- Keeps a toothed belt from running off an aluminium pulley; one sits at each end of the teeth.
- Make 10,000 a year.
- Datum: the end face of the teeth, which are 43.7 mm across their tips.
- Beyond that face the pulley continues as a round seat of 36.95 mm diameter, 1.7 mm long before assembly.
- The belt is 10 mm wide and runs on 12 mm of tooth length. Its back stands about 1 mm above the tips.
- The belt may wander and must be led back without its edge being cut.
- Side push from the belt: up to 60 N.
- The assembled pulley has to pass a 73 mm opening.
- Dry indoor air with paper dust.

A plain disc would meet a wandering belt with a sharp rim. This one is flat almost to the tooth tips and then flares away from the belt by 15°, with a rounded bend. At 48 mm across it stands 2.15 mm above the tips, so about 1.1 mm above the belt's back, and passes the 73 mm opening easily.

It is blanked, flared and pierced from 1 mm DC01, then tumbled so that no burr meets the belt, and zinc plated.

The 37 mm bore slips over the seat with 0.05 mm of play. Sheet of 1 mm leaves 0.7 mm of the seat showing, which is staked over the back.

If 60 N acts on only 20 mm of the flange, at the belt's back and so 4.35 mm out from the bore, bending is 60 × 4.35 × 6 / (20 × 1²) = 78 MPa. DC01 yields at 140 MPa or more.

The part in CadQuery (millimetres):

```python
"""Pulley flange. z = 0 lies on the teeth's end."""

import math
import cadquery as cq

PULLEY_OD = 43.7
CHEEK_D, CHEEK_BORE, CHEEK_T = 48, 37, 1
CHEEK_FLARE, CHEEK_BEND = 15, 2  # outward from the teeth's tips, to lead the belt on; ISO 5294


def lean(height, angle):
    """How far a drafted wall moves over its height."""
    return height * math.tan(math.radians(angle))


def cheek_faces(inside, outside):
    """The face toward the belt and the back of a pulley flange, as (radius, z) from inside to outside."""
    knee, rise = PULLEY_OD / 2, lean(outside - PULLEY_OD / 2, CHEEK_FLARE)
    back_knee = knee - lean(CHEEK_T, CHEEK_FLARE / 2)
    return ([(inside, 0), (knee, 0), (outside, rise)],
            [(inside, CHEEK_T), (back_knee, CHEEK_T), (outside, CHEEK_T + lean(outside - back_knee, CHEEK_FLARE))])


face, back = cheek_faces(CHEEK_BORE / 2, CHEEK_D / 2)
flange = (
    cq.Workplane("XZ")
    .polyline([*face, *reversed(back)])
    .close()
    .revolve(360, (0, 0), (0, 1))
)
outer_edge = cq.selectors.RadiusNthSelector(-1)
flange = flange.faces("-Z").edges(outer_edge).fillet(CHEEK_BEND + CHEEK_T)
flange = flange.faces("+Z").edges(outer_edge).fillet(CHEEK_BEND)

result = flange
```
